- Foot of an easel's leaning frame. Datum: middle of its length, front face, underside.
- Two uprights, 32 wide and 48 deep, stand on it at 273 each side, front faces at datum. M6 x 60 bolts come up from below into nuts 55 above the underside and must pass them by 8. Heads are 17 across and 2.5 high, and may not protrude: skids lie 1 mm below.
- A mast 57 wide runs down to the underside, its back 29 behind datum. Two 4 x 40 screws hold it from behind, at 19 each side, and may enter it by 21.
- Two hinge leaves, 50 x 20 x 2, stand against the back at 200 each side. Their 3.5 x 20 screws are 14 up, 15 each side of the leaf's middle.
- A sliding shelf lands on top beside the mast.
- The mast brings 125 N down.
- 300 a year, for heated rooms.

Everything meets in this piece, so I look for what the cuts leave. It is mahogany, 48 deep to match the uprights and 34 high.

The uprights sit in housings 16 deep, routed right across, which leaves 18 mm of wood below. The bolt heads take 3 of that in flat seats 18 across. The rail is 626 long, so about 24 mm of wood stands beyond each housing and its end does not shear off along the grain.

The mast's notch is 29 deep and 57.4 wide over the full height. The 19 mm behind it is the weakest section. With 125 N at mid-span between hinges 400 apart, the bending is 12.5 N m, and 12,500/3,660 gives 3.4 N/mm², which is low for mahogany. The same 19 mm lets 21 mm of each screw into the mast.

Pilot holes for the hinge screws are drilled from behind. Corners have a 5 mm radius and edges 3.

The model, in CadQuery:

```python
"""Bottom rail."""

import cadquery as cq

SIDES = -1, 1
EASE = 3  # radius on the timber's edges
FIT = 0.4  # play in tenons and housings, before varnish
M6_CLEAR = 6.6
HEAD_SEAT_D, HEAD_SEAT_DEPTH = 18, 3  # where a foot bolt's head is sunk
SCREW = (4, 40)
HINGE_SCREW = (3.5, 20)
PILOT = 0.7  # of a wood screw's diameter
SPAN = 514  # between the skids, and between the uprights
FRAME_D = 48
BOTTOM_RAIL_L, BOTTOM_RAIL_H, CORNER_R, HOUSING_DEPTH = 626, 34, 5, 16
UPRIGHT_W = 32
MAST_W = 57
MAST_D, MAST_SCREW_X = 30, 19
MAST_PROUD = 1  # of the frame's face, so that the shelf clears the uprights
UPRIGHT_X = (SPAN + UPRIGHT_W) / 2
MAST_BACK = MAST_D - MAST_PROUD
MAST_SCREW_Z = BOTTOM_RAIL_H / 2
HINGE_X = 200
LEAF_T = 2
KNUCKLE_R = 3
LEAF_HOLE_X = 15
LEAF_HOLE_OUT = 12
RAIL_GAP = 1  # under the bottom rail at plumb, so that it never pries on the hinges
PIN_Z = KNUCKLE_R - RAIL_GAP
HINGE_SCREW_X = [side * HINGE_X + end * LEAF_HOLE_X for side in SIDES for end in SIDES]

rail = (
    cq.Workplane("XY")
    .box(BOTTOM_RAIL_L, FRAME_D, BOTTOM_RAIL_H, centered=(True, False, False))
    .edges("|Y")
    .fillet(CORNER_R)
    .faces("<Y or >Y")
    .edges()
    .fillet(EASE)
)

housings = (
    cq.Workplane("XY", origin=(0, 0, BOTTOM_RAIL_H - HOUSING_DEPTH))
    .pushPoints([(side * UPRIGHT_X, FRAME_D / 2) for side in SIDES])
    .rect(UPRIGHT_W + FIT, FRAME_D)
    .extrude(2 * HOUSING_DEPTH)
)
mast_notch = cq.Workplane("XY").rect(MAST_W + FIT, 2 * MAST_BACK).extrude(BOTTOM_RAIL_H)
rail = rail.cut(housings).cut(mast_notch)

# Foot bolts, from below, with their heads sunk on a flat seat
rail = (
    rail.copyWorkplane(cq.Workplane("YX"))
    .pushPoints([(FRAME_D / 2, side * UPRIGHT_X) for side in SIDES])
    .cboreHole(M6_CLEAR, HEAD_SEAT_D, HEAD_SEAT_DEPTH)
)

# Mast screws, from the back
rail = (
    rail.copyWorkplane(cq.Workplane("ZX", origin=(0, FRAME_D, 0)))
    .pushPoints([(MAST_SCREW_Z, side * MAST_SCREW_X) for side in SIDES])
    .cskHole(SCREW[0] + 0.5, 2 * SCREW[0], 90, depth=FRAME_D - MAST_BACK)
)

# Pilot holes for the hinge screws, which come through the leaf
rail = (
    rail.copyWorkplane(cq.Workplane("ZX", origin=(0, FRAME_D, 0)))
    .pushPoints([(PIN_Z + LEAF_HOLE_OUT, x) for x in HINGE_SCREW_X])
    .hole(round(PILOT * HINGE_SCREW[0], 1), HINGE_SCREW[1] - LEAF_T + 1)
)

result = rail
```
